In a robot's spring balancer, two nested coil springs press on a piston, which pulls a rod. The piston is the part wanted, 200 a year.

Take the outer spring's seat as zero and count forward, toward the springs. The outer spring is 240 mm outside and 204 inside. The inner one is 184 and 156, and seats at 6. Both must stay centred. The rod comes from the front: its 40 mm diameter ends in a shoulder at 24, and an M24 stud runs on to -18. An M24 nut, 36 across flats and 21.5 high, goes on from behind with a socket.

The piston enters the barrel through a 252 mm bore and must not touch it. With the springs at their longest, the barrel's lid begins at -16, with a hollow 245 mm wide at its mouth and 12 deep. Load: 3.4 to 8.8 kN, about a million strokes a year, dry.

One stepped disc does three jobs: it seats both springs, centres them and passes their force to the nut. The rim is 246 mm, 3 mm clear of the bore all round. A 202 step centres the outer spring, and a 154 step the inner one, each with 1 mm of play at the side.

The hub reaches forward to the rod's shoulder at 24. From behind, a recess of 54 mm takes the nut and its socket, down to a seat at 8. That leaves 16 mm of steel clamped between nut and shoulder, and the nut ends at -13.5, short of the lid.

The rim is 12 mm thick, and 18 inside the first step. The full load bends the disc across its middle with roughly 240 N m, about 15 MPa, so plain C45 will do. For 200 a year a sawn disc is turned, with no pattern to pay for. It runs dry and hidden, so blackening is enough.

The model, in CadQuery:

```python
"""Piston."""

import cadquery as cq

EDGE = 0.6
PISTON_D = 246
ROD_THREAD = 24

PISTON_HUB = 24
NUT_SEAT = 8
INNER_SEAT = 6

piston = (
    cq.Workplane("XY", origin=(0, 0, -12))
    .circle(PISTON_D / 2).extrude(12)
    .edges("%CIRCLE").chamfer(EDGE)
)

for d, start, end in (
    (202, 0, INNER_SEAT),
    (154, INNER_SEAT, INNER_SEAT + 6),
    (70, INNER_SEAT + 6, PISTON_HUB),
):
    piston = (
        piston.faces(">Z").workplane(origin=(0, 0, start))
        .circle(d / 2).extrude(end - start)
        .faces(">Z").edges().chamfer(EDGE)
    )

piston = (
    piston.faces("<Z").workplane(origin=(0, 0, -12))
    .cboreHole(ROD_THREAD + 0.2, 54, NUT_SEAT + 12)
    .edges(cq.selectors.RadiusNthSelector(0)).chamfer(EDGE)
    .faces("<Z").edges(cq.selectors.RadiusNthSelector(0)).chamfer(EDGE)
)

result = piston
```
